This panel closes the right rear corner of a server and carries a removable fan box. Positions are (x, z) in mm from the centreline and the floor's underside; y runs forward from the panel's outer face.

- Fan box: axis (155, 41.7), fan bore 76. M3 thumbscrews at (213, 70.2) and (97, 13.2). Guide tongues 1 x 7 at (205, 33.7) and (105, 49.7). Plug 6 x 7 at (110.5, 27.7); its socket sits inside on rivets 9.5 above and below.
- Floor top z = 1; side wall's inner face x = 222.
- Lid: underside z = 86.5, M3 screw at x = 156, y = 9. It needs electrical contact along the seam.
- Supply bay wall: x = 77.6, up to z = 41.5, rivets at (84, 10.25) and (84, 32.25).
- Corner post: screw (214, 19.5), rivet (214, 30).
- Board tray, inside from x = 84: screws (89.5, 71.5) and (95.5, 55), locating pin 4 at (95.5, 66).

2,000 a year.

Nearly everything here is a hole in a flat face, so this is one punched sheet of 1 mm galvanised steel with a flange folded at top and bottom. The lower flange is welded to the floor. The upper one carries the lid's thread and four tongues, cut free so that they can spring against the lid. Left flush with the flange, they wouldn't press on the lid, and contact along the seam wouldn't be assured. So their free ends are bent up 0.3 mm; pressed flat by the lid, they keep about 0.15 mm of spring.

The flanges run only from x = 103 to 205. Beyond them the sheet stays flat and laps the bay wall, the tray and the corner post.

A full 76 mm circle would come down to z = 3.7, only 0.7 mm above the lower bend. I cut it off flat at 69 mm high, which leaves 4.2 mm.

The thumbscrews are undone often, and 1 mm of sheet gives M3 just two turns. Drawn collars make it 2 mm, or four turns. The tongue slots are 2 x 8 mm, so the tongues enter with 0.5 mm to spare all round. Screws and rivets are countersunk to keep the outside flat under the fan box.

CAD program (FreeCAD, mm):

```python
"""Right rear panel."""

import FreeCAD as App
import Part
from FreeCAD import Vector

SIDES = (1, -1)

WIDTH = 448
HEIGHT = 87.5
T = 1  # sheet, and inside bend radius
BEND = 2 * T
LAP = 12  # welding flanges
SKIRT_X = WIDTH / 2
WALL_X = SKIRT_X - T
INSIDE_X = WALL_X - T
LID_Z = HEIGHT - T
COVER_SCREW_X = 156
PIN_D = 4
REAR_SCREW = (COVER_SCREW_X, 9)
SEAM_SPRING_W = 5
SEAM_SPRING_RISE = 0.3  # of the free ends, before the lid presses them flat
PANEL_SPRING_XS = (120, 143, 168, 191)
M3 = 3
COLLAR_H = 1
SINK_D, SINK_HOLE = 5, 3.6  # undercut countersunk M3 heads, and rivets
FAN = 80
FAN_BORE = 76
BOX_X = 155
BOX_Z = 41.7
BOX_W = 101
THUMB_X = 58
THUMB_Z = 28.5
THUMBS = [(BOX_X + s * THUMB_X, BOX_Z + s * THUMB_Z) for s in SIDES]
TONGUE_Z = -8
TONGUE_W = 7
FAN_PLUG_X = -44.5
FAN_PLUG_Z = -14
FAN_SOCKET = (8.4, 9.4)
FAN_PLUG_EARS = 19
SOCKET_RIVETS = [(BOX_X + FAN_PLUG_X, BOX_Z + FAN_PLUG_Z + v * FAN_PLUG_EARS / 2) for v in SIDES]
FRONT_Z = 43.5  # middle of the front
PSU_W = 73.5
PSU_H = 40
PSU_X = 40.5
PSU_PLAY = 0.35
DECK_Z = T + PSU_H + 0.5  # roof of the bays
BAY_WALL_X = PSU_X + PSU_W / 2 + PSU_PLAY
BAY_RIVETS = [(84, (T + DECK_Z) / 2 + v * 11) for v in SIDES]
PORT_X = 84  # half the gap between the rear panels
POST_SCREW, POST_RIVET = (214, FRONT_Z - 24), (214, FRONT_Z - 13.5)
PORT_SCREWS = [(89.5, 71.5), (95.5, 55)]
PORT_PIN = (95.5, 66)


def block(x, y, z):
    """A box between two limits on each axis."""
    return Part.makeBox(x[1] - x[0], y[1] - y[0], z[1] - z[0], Vector(x[0], y[0], z[0]))


def rear_rect(x, z, width, height):
    """A rectangular block through the sheet, centred on x and z."""
    return block((x - width / 2, x + width / 2), (0, T), (z - height / 2, z + height / 2))


def rear_cylinder(x, z, diameter, depth, y=0):
    """A cylinder that runs inward from y."""
    return Part.makeCylinder(diameter / 2, depth, Vector(x, y, z), Vector(0, 1, 0))


def seam_springs(panel, spots, z, length):
    """Tongues in a flange, each freed by a U-shaped cut and bent up toward its free end. Drawn as made, without the lid"""
    width = SEAM_SPRING_W - 2 * T
    slots = []
    tongues = []
    for x, y in spots:
        slots.append(
            block(
                (x - length / 2, x + length / 2),
                (y - SEAM_SPRING_W / 2, y + SEAM_SPRING_W / 2),
                (z - T, z),
            )
        )
        root, tip = x + length / 2, x - length / 2 + T
        outline = [(root, 0), (tip, SEAM_SPRING_RISE), (tip, SEAM_SPRING_RISE - T), (root, -T)]
        points = [Vector(px, y - width / 2, z + pz) for px, pz in outline]
        face = Part.Face(Part.makePolygon(points + points[:1]))
        tongues.append(face.extrude(Vector(0, width, 0)))
    return panel.cut(slots).multiFuse(tongues)


def fan_opening(height):
    return rear_cylinder(BOX_X, BOX_Z, FAN_BORE, T).common(rear_rect(BOX_X, BOX_Z, FAN, height))


flanged = BOX_X - 52, BOX_X + 50

# Sheet with a flange along the top and the bottom
profile = [
    Vector(flanged[0], y, z)
    for y, z in [
        (LAP + T, LID_Z),
        (0, LID_Z),
        (0, T),
        (LAP, T),
        (LAP, 2 * T),
        (T, 2 * T),
        (T, LID_Z - T),
        (LAP + T, LID_Z - T),
    ]
]
panel = Part.Face(Part.makePolygon(profile + profile[:1])).extrude(
    Vector(flanged[1] - flanged[0], 0, 0)
)
for y, radius in ((0, 2 * T), (T, T)):
    bends = [
        e
        for e in panel.Edges
        if abs(e.tangentAt(e.FirstParameter).x) > 0.999 and abs(e.CenterOfMass.y - y) < 1e-4
    ]
    panel = panel.makeFillet(radius, bends)

sheets = [block((PORT_X, INSIDE_X), (0, T), (T + 2 * BEND, LID_Z - 2 * BEND))]
for x in ((PORT_X, flanged[0] - BEND), (flanged[1] + BEND, INSIDE_X - T)):
    sheets.append(block(x, (0, T), (T, LID_Z - T)))
sheets.append(block((BAY_WALL_X, PORT_X), (0, T), (T, DECK_Z)))
panel = panel.multiFuse(sheets).removeSplitter()

# Fan opening, slots for the guide tongues, and fan socket
openings = [fan_opening(69)]
for s in SIDES:
    openings.append(
        rear_rect(BOX_X + s * (BOX_W - T) / 2, BOX_Z + s * TONGUE_Z, T + 1, TONGUE_W + 1)
    )
openings.append(rear_rect(BOX_X + FAN_PLUG_X, BOX_Z + FAN_PLUG_Z, *FAN_SOCKET))
panel = panel.cut(openings)

# Countersunk screws and rivets
sink_depth = (SINK_D - SINK_HOLE) / 2  # 90 degree heads
for x, z in BAY_RIVETS + [POST_SCREW, POST_RIVET] + PORT_SCREWS + SOCKET_RIVETS:
    sink = Part.makeCone(
        SINK_D / 2, SINK_HOLE / 2, sink_depth, Vector(x, 0, z), Vector(0, 1, 0)
    )
    panel = panel.cut(rear_cylinder(x, z, SINK_HOLE, T).fuse(sink))

panel = seam_springs(panel, [(x, 7) for x in PANEL_SPRING_XS], LID_Z, 15)

# Drawn collars, tapped M3
collars = [rear_cylinder(x, z, M3 + T, COLLAR_H, T) for x, z in THUMBS]
collars.append(
    Part.makeCylinder((M3 + T) / 2, COLLAR_H, Vector(*REAR_SCREW, LID_Z - T - COLLAR_H))
)
holes = [rear_cylinder(x, z, M3, T + COLLAR_H) for x, z in THUMBS]
holes.append(Part.makeCylinder(M3 / 2, T + COLLAR_H, Vector(*REAR_SCREW, LID_Z - T - COLLAR_H)))
panel = panel.multiFuse(collars).cut(holes)

panel = panel.cut(rear_cylinder(*PORT_PIN, PIN_D, T))

result = panel.removeSplitter()
Part.show(result)
```
